On this lancing pen the screw-on tip sets the puncture depth, and a ring behind it must lock that setting and keep it while the tip is off. Measure from the ring's front face with the ring fully home. The male M9 × 0.5 thread runs to 1.8 mm. A groove 7.7 mm in diameter follows, to 3.1 mm, holding a greased O-ring of 7.5 × 1 mm. Then comes a plain 9 mm diameter as far as the barrel's end face at 4.5 mm, which stops the ring. The barrel is 10 mm across. The tip's end face, 9 to 10 mm in diameter, is tightened against the front by hand. The ring is used up to three turns forward. It may be 12 mm across, must be gold-coloured and stand alcohol, and 100,000 are made yearly.

The ring works as a lock nut with a brake. Its first 1.8 mm is threaded M9 × 0.5, so the tip jams against it on the thread's flanks. That is only 3.6 turns, all the room ahead of the groove, and the grip has to be proved by test.

Behind the thread a plain band, bored 9.3 mm, rides on the O-ring. The gap is (9.3 − 7.7) / 2 = 0.8 mm, which squeezes the 1 mm cord by a fifth and brakes the ring when the tip is off. Three turns forward, the band still covers the cord's middle: its full bore then ends at 4.25 − 1.5 = 2.75 mm, and the middle lies at 2.45 mm. A lead-in at the rear keeps the edge from cutting the rubber. The O-ring stands about 9.7 mm across in its groove, so a lead-in to 9.5 mm would still bring the edge against it; this one opens to 9.8 mm, 0.25 mm long at 45°, and is smoothed where it meets the bore. It leaves a rim (10 − 9.8) / 2 = 0.1 mm wide to stop on the barrel, so the rim itself is only deburred.

The front 3 mm is knurled and 10.5 mm across, so it stands 0.25 mm proud of the barrel for the fingers. The ring is turned and parted from knurled brass rod, then gold plated.

The model, in CadQuery:

```python
"""Depth ring. Threaded under its knurl; the plain band behind rides on the O-ring, which keeps the setting while the tip is off."""

import math
import cadquery as cq

BODY_D = 10
EDGE = 0.2
RING_D, RING_L, RING_GROOVE_W, RING_GROOVE_D, BAND_L = 10.5, 3, 0.5, 10.1, 1.5  # the band is one piece with the ring
KNURLS = 36
RING_KNURL_H = 0.2
FRONT_M = 9
RING_THREAD_L = 1.8
RING_BORE = 9.3
RING_LEAD = 0.25  # at 45 degrees, opens wider than the O-ring stands in its groove; smoothed where it meets the bore
RING_END = RING_L + BAND_L
RING_OUTSIDE = [(0, RING_D - 2 * EDGE), (EDGE, RING_D), (RING_L - EDGE, RING_D), (RING_L, BODY_D), (RING_END, BODY_D)]
RING_INSIDE = [(0, FRONT_M), (RING_THREAD_L, FRONT_M), (RING_THREAD_L, RING_BORE), (RING_END - RING_LEAD, RING_BORE), (RING_END, RING_BORE + 2 * RING_LEAD)]


def half_section(*rows):
    """The area between the axis and an outline, to be revolved."""
    return cq.Workplane("XY").polyline([(rows[0][0], 0), *[(x, d / 2) for x, d in rows], (rows[-1][0], 0)]).close()


def knurled(d, depth):
    """The corners of a straight-knurled section."""
    tooth = [(d / 2 - depth, -0.35), (d / 2, -0.24), (d / 2, 0.24), (d / 2 - depth, 0.35)]  # radius, share of the pitch
    return [(r * math.cos(2 * math.pi * (k + share) / KNURLS), r * math.sin(2 * math.pi * (k + share) / KNURLS)) for k in range(KNURLS) for r, share in tooth]


outside = half_section(*RING_OUTSIDE).revolve(360, (0, 0, 0), (1, 0, 0))
inside = half_section(*RING_INSIDE).revolve(360, (0, 0, 0), (1, 0, 0))
groove = (
    cq.Workplane("XY")
    .moveTo(RING_L / 2, RING_D / 2)
    .rect(RING_GROOVE_W, RING_D - RING_GROOVE_D)
    .revolve(360, (0, 0, 0), (1, 0, 0))
)
knurl = cq.Workplane("YZ").polyline(knurled(RING_D, RING_KNURL_H)).close().extrude(RING_END)

ring = outside.cut(inside).cut(groove).intersect(knurl)

result = ring
```
